- Holds two digging blades on the rotor of a garden tiller, at opposite ends.
- Rotor: a steel tube of 33.7 mm outside diameter; the plate stands square on it and stays for good.
- Blades: 5 mm thick, each held by two M8 bolts side by side, 24 mm apart, on a line 52 mm from the tube's axis. One blade lies on each face, and just past the plate's end it is bent 24° away from the plate, so that its tip stands 43 mm to the side of the plate's middle. Blades reach 158 mm from the axis and are changed by the owner.
- A shear pin limits the rotor to 300 Nm, and a stone may put all of it on one blade tip.
- Wet, abrasive soil.
- Six per machine: 36,000 a year.

One blade tip can take 300 / 0.158 = 1.9 kN, parallel to the plate but 43 mm to its side. About the bolts, 106 mm further in, that is 201 Nm, and with the bolts 24 mm apart each one presses its hole with 8.4 kN. In 5 mm plate the pressure is 8,400 / (8 × 5) = 210 MPa, so the steel is S355.

The plate is 56 mm wide. At the tube's edge the bending is 1.9 kN × 141 mm = 268 Nm on 2,610 mm³, or 103 MPa. The load also twists the plate, with 1.9 kN × 43 mm = 82 Nm. On 0.314 × 56 × 5² = 440 mm³ that is a shear of 186 MPa, and together they make √(103² + 3 × 186²) = 338 MPa. S355 yields at 355 MPa, so there is only 5% to spare, and a thinner plate or a softer steel will not do. It is 132 mm long, which leaves 14 mm from the bolt centres to the ends.

A 34 mm hole slips over the tube for welding. The four 8.4 mm holes are symmetrical, so the plate fits either way round. Corners have a 12 mm radius.

At 36,000 a year it is a plain blanking, outline and holes together, with no bends. It is coated after welding, with the rotor.

The part in CadQuery (millimetres):

```python
"""Tine plate."""

import cadquery as cq

SIDES = (-1, 1)
TINE_PLATE_T = 5
BLADE_BOLTS = [(x, 52) for x in (-12, 12)]

result = (
    cq.Workplane("XY")
    .rect(56, 132)
    .extrude(TINE_PLATE_T)
    .edges("|Z")
    .fillet(12)
    .faces(">Z")
    .workplane(origin=(0, 0, TINE_PLATE_T))
    .hole(34)
    .pushPoints([(x, s * y) for x, y in BLADE_BOLTS for s in SIDES])
    .hole(8.4)
)
```
